Where two lengths of slotted aluminium profile butt together, in a printer's track and mast, this piece joins them from inside the slot. The slot's mouth is 8.2 mm wide between lips 2.5 mm thick; behind them it is 17 mm wide, and its floor lies 10.5 mm below the profile's face. The joint must be made and undone at each site with a hand key through the slot's mouth, and nothing may stand proud of the face. The worst pull along one joint is about 170 N, from a carriage that hangs beside the mast. The printer works indoors. 1600 a year.

The bar has to grip both profiles while only the slot's mouth is open. I slide it in half way, push the second profile over the rest, and jack it outward with four M6 set screws that bear on the slot's floor. Its 16 x 4 mm base then presses on the backs of the lips. A tongue 7.8 mm wide rises 2 mm between them and keeps the two slots in line.

The tongue also lengthens the threads to 6 mm. With 10 mm screws the ends finish 0.5 mm below the face.

At 120 mm long, the bar has two screws on each side of the joint, 12 and 48 mm from it. With friction of 0.15, a pull of 170 N needs 170 / (2 x 0.15) = 570 N from each screw, which a hand key gives easily.

It is sawn from bright flat bar, and both rebates are milled in one set-up. Stainless 303 cuts freely and needs no plating in the threads.

CAD program (CadQuery, mm):

```python
"""Splice bar. Lies in the slots of two profiles; four set screws jack it against their lips."""

import cadquery as cq

SPLICE_LENGTH, SPLICE_WIDTH, SPLICE_BASE, SPLICE_TONGUE, SPLICE_RISE = 120, 16, 4, 7.8, 2
SPLICE_SCREWS = (-48, -12, 12, 48)

result = (
    cq.Workplane("XY")
    .rect(SPLICE_LENGTH, SPLICE_WIDTH)
    .extrude(SPLICE_BASE)
    .faces(">Z")
    .workplane(origin=(0, 0, 0))
    .rect(SPLICE_LENGTH, SPLICE_TONGUE)
    .extrude(SPLICE_RISE)
    .faces(">Z")
    .workplane(origin=(0, 0, 0))
    .pushPoints([(x, 0) for x in SPLICE_SCREWS])
    .hole(6)
)
```
